- Clamps a round plastic lens onto the front of a motor housing on the knee, and frames a loose cover disc.
- Datum: the housing's shoulder, z = 0, on the motor's axis, z outward.
- Housing: 80 mm outside below the shoulder. Above it, a male thread 77 × 0.75 from z = 1.5 to 6.3.
- Lens flange: 75.6 mm across, top face at z = 8.4.
- Cover disc: 72.8 mm across, from z = 8.4 to 10. A press on its lower edge tips its upper edge out by about 3 mm. Fingers lift it out forwards.
- Nothing may stand out past the housing's side or more than 1 mm past the disc.
- Loads: the clamping of the lens, and knocks. No strap or joint force.
- Touched by hands; rain and sweat.
- Two per product, 3,000 a year.

A fine thread on a thin ring wants metal and a lathe. I turn the ring from 6061 tube and anodise it against sweat.

- The outside is 80 mm, flush with the housing. That leaves a 1.5 mm wall over the thread.
- A lip 1.6 mm thick reaches in to 73.1 mm. It overlaps the lens flange by 1.25 mm all round and leaves 0.15 mm beside the cover disc. Its front lies flush with the disc.
- The foot stops 0.25 mm above the housing's shoulder. If it touched there first, the lens would stay loose.
- A relief 1.5 mm long behind the lip lets the threading tool run out.
- The front edge has a 1.8 mm chamfer and the foot a 0.2 mm one, since hands and clothing brush past both.

The model, in FreeCAD:

```python
"""Bezel. Z runs outward on the motor's axis; the housing's shoulder, the brief's z = 0, lies at z = 36.5 here."""

import FreeCAD as App
import Part
from FreeCAD import Vector

HUB_R, HUB_FACE = 40, 46.5
EDGE_BREAK = 0.2
BEZEL_Z = 36.5
THREAD = 77
LENS_TOP = 44.9
COVER_R = 36.4


def section(corners):
    """Half a section (radius, z) for a revolve about Z."""
    points = [Vector(r, 0, z) for r, z in corners]
    return Part.Face(Part.makePolygon(points + points[:1]))


RUN_OUT = 1.5
BEZEL_FOOT = BEZEL_Z + 0.25  # clear of the housing's shoulder, so that its lip bears on the lens
BEZEL_INSIDE = [(COVER_R + 0.15, HUB_FACE), (COVER_R + 0.15, LENS_TOP), (THREAD / 2 + 0.1, LENS_TOP), (THREAD / 2 + 0.1, LENS_TOP - RUN_OUT), (THREAD / 2, LENS_TOP - RUN_OUT), (THREAD / 2, BEZEL_FOOT)]
BEZEL_OUTSIDE = [(HUB_R - EDGE_BREAK, BEZEL_FOOT), (HUB_R, BEZEL_FOOT + EDGE_BREAK), (HUB_R, HUB_FACE - 1.8), (HUB_R - 1.8, HUB_FACE)]

bezel = section(BEZEL_INSIDE + BEZEL_OUTSIDE).revolve(Vector(0, 0, 0), Vector(0, 0, 1), 360)

result = Part.makeSolid(bezel.Shells[0])
Part.show(result)
```
